This is the palm cover of a hand control that an operator slides about all day. It sits on a disc 152 mm across, whose top is flat out to radius 69 and then rounds off with a 7 mm radius. Datum: the disc's top, on the control's turning axis; x toward the wrist, z up.

- M3 screws come up through the disc at (14, 22) and (58, 0).
- Two finger buttons fill the front and will follow your outer shape. Their rear edge is an arc of radius 59.6 about (−58, 0); leave 0.8 mm.
- Their arms, at y ±8 to 12, hinge at x 44. Switches at x −19.5 push them up with 0.7 N each. Stop the arms' tops at z 20, near x 4.5.
- A side button's arm, 12 wide, leaves through the −y side at x 23. Stop its top at z 13.1.
- Inside, hinge lugs stand 15 high at x 39 to 49, out to y −28.5.

It is wiped with alcohol. We build 200 a year.

At 200 a year a curved cover suits vacuum casting in polyurethane better than a steel mould. It is painted afterwards. Everything inside opens downward, so the shell leaves its mould in one direction.

The wall is 2 mm. The roof is 26 mm high under the palm and falls toward both ends, with 11 mm edge radii. The front ends on an arc of radius 60.4, which leaves the 0.8 mm gap.

The rear wall stops at x 69, where the disc's flat top ends. At x 72 it would stand 3 mm out over the rounded edge, and a slit up to 7 − √(7² − 3²) = 0.7 mm high would stay open under it, where dirt and alcohol can get in. The rear corners have a radius of 28 mm. They pass the flat by only 0.3 mm, where the disc has fallen by less than 0.01 mm, and leave about 0.5 mm beside the top of the outer hinge lug.

The shell also stops the buttons, so no extra pieces are needed. A rib at x 3 to 6, with its underside at z 20, catches both front arms. Each presses on it with 0.7 × 63.5 / 39.5 = 1.1 N. The side arm passes through a notch 12.8 mm wide, which leaves 0.4 mm on each side, and the notch's top at z 13.1 is its stop.

Two 8 mm bosses hold threaded M3 inserts, because the cover comes off for service and screws cut straight into the resin would wear.

The part in CadQuery (millimetres):

```python
"""Mouse shell. It closes over the buttons' arms. A rib under its edge stops the two in front, and the top of a notch the side button."""

import cadquery as cq

INSERT = {3: (4, 5), 4: (5, 8)}  # threaded inserts: outside, length
BOARD_T = 1.6
MOUSE_X, MOUSE_HALF, MOUSE_H, MOUSE_WALL = (-35, 69), 33, 26, 2  # the rear wall ends with the disc's flat top
BUTTON_X = 2
BUTTON_R = 60
BUTTON_GAP = 0.8
THUMB_AT = (23, -42.5)
THUMB_NECK = 12
THUMB_HUB_Y = (-24, -12.3)
BUTTON_ARM_Y, BUTTON_STOP_X, BUTTON_STOP_Z, THUMB_ARM_T = (8, 12), (3, 6), 20, 4  # the switches hold the arms up against a rib of the shell
KEY_BOARD_Z = 2.5
FORCE_KEY = (12, 12, 3.5)
FORCE_PLUNGER = (4, 1.5)
MOUSE_SCREWS = [(14, 22), (58, 0)]

KEY_Z = KEY_BOARD_Z + BOARD_T


def mouse_body(inset):
    (nose, tail), wide, high = MOUSE_X, MOUSE_HALF - inset, MOUSE_H - inset
    plan = (
        cq.Workplane("XY", origin=(0, 0, -inset))
        .polyline([
            (nose + inset, 3 - wide),
            (tail - inset, -wide - 1),
            (tail - inset, wide + 1),
            (nose + inset, wide - 3),
        ])
        .close()
        .extrude(40 + inset)
        .edges("|Z and <X").fillet(14 - inset)
        .edges("|Z and >X").fillet(28 - inset)  # clears the outer hinge lug
    )
    side = (
        cq.Workplane("XZ")
        .moveTo(nose - 5, high - 11)
        .threePointArc((24, high), (tail + 5, high - 12))
        .lineTo(tail + 5, -5)
        .lineTo(nose - 5, -5)
        .close()
        .extrude(50, both=True)
    )
    return plan.intersect(side).faces(">Z").edges().fillet(11 - inset)


THUMB_ARM_TOP = KEY_Z + FORCE_KEY[2] + FORCE_PLUNGER[1] + THUMB_ARM_T

skin = mouse_body(0).cut(mouse_body(MOUSE_WALL))

stop = cq.Workplane("XY", origin=(BUTTON_STOP_X[0], 0, BUTTON_STOP_Z)).box(
    BUTTON_STOP_X[1] - BUTTON_STOP_X[0],
    2 * BUTTON_ARM_Y[1] + 4,
    MOUSE_H - BUTTON_STOP_Z,
    centered=(False, True, False),
)
inside = (
    cq.Workplane("XY")
    .pushPoints(MOUSE_SCREWS)
    .circle(8 / 2)
    .extrude(MOUSE_H)
    .union(stop)
    .intersect(mouse_body(MOUSE_WALL / 2))
)

# The plan of what lies ahead of the buttons' seam.
mouse_nose = (
    cq.Workplane("XY")
    .center(BUTTON_X - BUTTON_R, 0)
    .circle(BUTTON_R + BUTTON_GAP / 2)
    .extrude(MOUSE_H)
)
thumb_notch = cq.Workplane("XY", origin=(THUMB_AT[0], THUMB_AT[1], 0)).box(
    THUMB_NECK + BUTTON_GAP,
    THUMB_HUB_Y[0] - THUMB_AT[1],
    THUMB_ARM_TOP,
    centered=(True, False, False),
)

# Room for inserts, and for the screws' tips beyond them.
outside, length = INSERT[3]
insert_seats = cq.Workplane("XY").pushPoints(MOUSE_SCREWS).circle(outside / 2).extrude(length)
screw_tips = cq.Workplane("XY").pushPoints(MOUSE_SCREWS).circle((3 + 0.2) / 2).extrude(length + 3)

result = (
    skin.union(inside)
    .cut(mouse_nose)
    .cut(thumb_notch)
    .cut(insert_seats)
    .cut(screw_tips)
)
```
